This part holds a wheel's gearmotor on a small robot's chassis and stiffens the chassis along its side. The same part must serve left and right; 6,000 a year. Datum: mid-length, on the chassis face; y to the tail, z up.

- Gearbox: axis at y 0, z 29.5; 25 mm pilot, 2 long; four M4 on a 35 mm circle at 45°.
- Tyre: its inner side runs 10.5 mm outside the gearbox's face, its middle 23 mm. Everything must fit between, except screw heads inside the hollow wheel.
- Chassis, from below: M4 at y −100, −59, 59, 110; 4 mm dowels fixed in this part at −88 and 94.
- Tilt frame, on a face at z 12: M4 screws passing through at y −110 and −70, or one threading in at −38.
- Battery strap, same face: M4 thread at y 72.5.
- Worst load: 147 N, the whole laden robot on one tyre.

The gap between gearbox and tyre is 10.5 mm, so a flat plate fits: 8 mm of 6061-T6, laser-cut, then bored, drilled and tapped. It leaves 2.5 mm to the tyre.

The upright is 46 wide and 55 high round the gearbox. From its foot a rail 12 high runs out to 118 mm each way and takes all the chassis and frame screws. Through that height the M4 threads have 12 mm of aluminium, and the 4.5 clearance holes leave 1.75 mm of wall on either side.

The tyre's load acts 19 mm from the plate's middle: 147 × 19 = 2.8 Nm. Beside the 25 mm bore 21 mm of width remains, with a section modulus of 224 mm³, so the stress is 12.5 MPa. The thickness serves the threads more than the strength.

The bore has a 0.4 mm lead-in on both faces, because the gearbox enters from one side on the left and from the other on the right. Dowel holes are 3.97 for a press fit.

CAD program (CadQuery, mm):

```python
"""Drive bracket. One plate serves either side, so the gearbox's seat has a lead-in on both faces."""

import math
import cadquery as cq


def polar(r, angle, about=(0, 0)):
    return (about[0] + r * math.cos(math.radians(angle)), about[1] + r * math.sin(math.radians(angle)))


WHEEL_D = 100
AXLE_Z = WHEEL_D / 2
CHASSIS_Z = 18
CHASSIS_T = 2.5
DECK_Z = CHASSIS_Z + CHASSIS_T
PILOT_D = 25
FLANGE_PCD = 35
FLANGE_HOLES = [polar(FLANGE_PCD / 2, 45 + 90 * k) for k in range(4)]
GEARBOX_X = 112
BRACKET_T, BRACKET_W, BRACKET_H = 8, 46, 55
RAIL_HALF, RAIL_H = 118, 12  # each bracket runs out fore and aft as a side rail of the frame
RAIL_X = GEARBOX_X + BRACKET_T / 2
RAIL_SCREW_YS = (-100, -59, 59, 110)
RAIL_DOWEL_YS = (-88, 94)
DOWEL_SEAT_D = 3.97
FRAME_FRONT = -128
FRAME_REAR = -52
FRAME_SCREW_YS = (FRAME_FRONT + 18, FRAME_REAR - 18)
BEAM_SCREW = (RAIL_X, FRAME_REAR + 14)
BATTERY_Y = 72.5
CLEAR = {3: 3.4, 4: 4.5, 5: 5.5, 6: 6.6}  # ISO 273, medium

RAIL_TAP_YS = (*RAIL_SCREW_YS, BEAM_SCREW[1], BATTERY_Y)

rail = (
    cq.Workplane("XY")
    .box(BRACKET_T, 2 * RAIL_HALF, RAIL_H, centered=(True, True, False))
    .edges("|X and >Z")
    .fillet(2)
)
upright = (
    cq.Workplane("XY")
    .box(BRACKET_T, BRACKET_W, BRACKET_H, centered=(True, True, False))
    .edges("|X and >Z")
    .fillet(10)
)
bracket = (
    rail.union(upright)
    .edges(
        cq.selectors.BoxSelector(
            (-BRACKET_T, -BRACKET_W / 2 - 1, RAIL_H - 1), (BRACKET_T, BRACKET_W / 2 + 1, RAIL_H + 1)
        )
    )
    .fillet(5)
)

# gearbox seat, with its lead-ins, and flange screws
bracket = (
    bracket.faces(">X")
    .workplane(origin=(0, 0, AXLE_Z - DECK_Z))
    .hole(PILOT_D)
    .edges(cq.selectors.RadiusNthSelector(-1))
    .chamfer(0.4)
)
bracket = (
    bracket.faces(">X")
    .workplane(origin=(0, 0, AXLE_Z - DECK_Z))
    .pushPoints(FLANGE_HOLES)
    .hole(CLEAR[4])
)

# rail holes
for d, ys in ((4, RAIL_TAP_YS), (CLEAR[4], FRAME_SCREW_YS), (DOWEL_SEAT_D, RAIL_DOWEL_YS)):
    bracket = bracket.cut(
        cq.Workplane("XY").pushPoints([(0, y) for y in ys]).circle(d / 2).extrude(RAIL_H)
    )

result = bracket
```
